On the end of a ball screw, a lock nut must clamp the inner rings of two bearings, but its thread ends short of them. A distance piece fills the gap. Measured from the outer face of the last inner ring:

- the nut's face stands at 11; the thread begins at 10;
- the shaft is 15 in diameter, with an M15 x 1 thread;
- the inner ring is 20.4 across, and the outer ring beyond it stands still;
- a fixed cover surrounds the place with a 28 mm hole.

The piece turns with the screw at up to 2,000 rpm and passes on the drive's peak thrust of 4.3 kN. It must not tilt the ring. It runs in a trace of grease. One is fitted per machine, 20 a year.

The gap sets the length: 11 mm, which carries the nut's pressure 1 mm past the start of the thread, so the nut cannot run out of thread before it clamps.

The outside is 20 mm, just under the inner ring's 20.4, so the piece presses on that ring and never rubs the standing one. It clears the cover by 4 mm all round. The bore of 15.25 mm slides over thread and shaft.

With 0.3 mm chamfers on the outer edges, the end face is π/4 x (19.4² - 15.25²) = 113 mm². 4.3 kN on it is 38 N/mm², which plain S235 takes without hardening. It is turned, drilled and parted from bar, then faced to length, because square ends keep the ring from tilting. Blackening is enough against rust in the grease.

The model, in CadQuery:

```python
"""X spacer."""

import math
import cadquery as cq

journal, length, thread = 15, 40, 12  # diameter, length, length of its thread
bearing = (32, 9)  # outside, width


def inner_ring_d(journal):
    return {10: 15.1, 12: 17.1, 15: 20.4, 20: 27}[journal]


spacer = (
    cq.Workplane("XY")
    .circle(math.floor(inner_ring_d(journal)) / 2)
    .extrude(length - thread + 1 - 2 * bearing[1])
    .edges("%CIRCLE")
    .chamfer(0.3)
    .faces(">Z")
    .workplane(origin=(0, 0, 0))
    .hole(journal + 0.25)
)

result = spacer
```
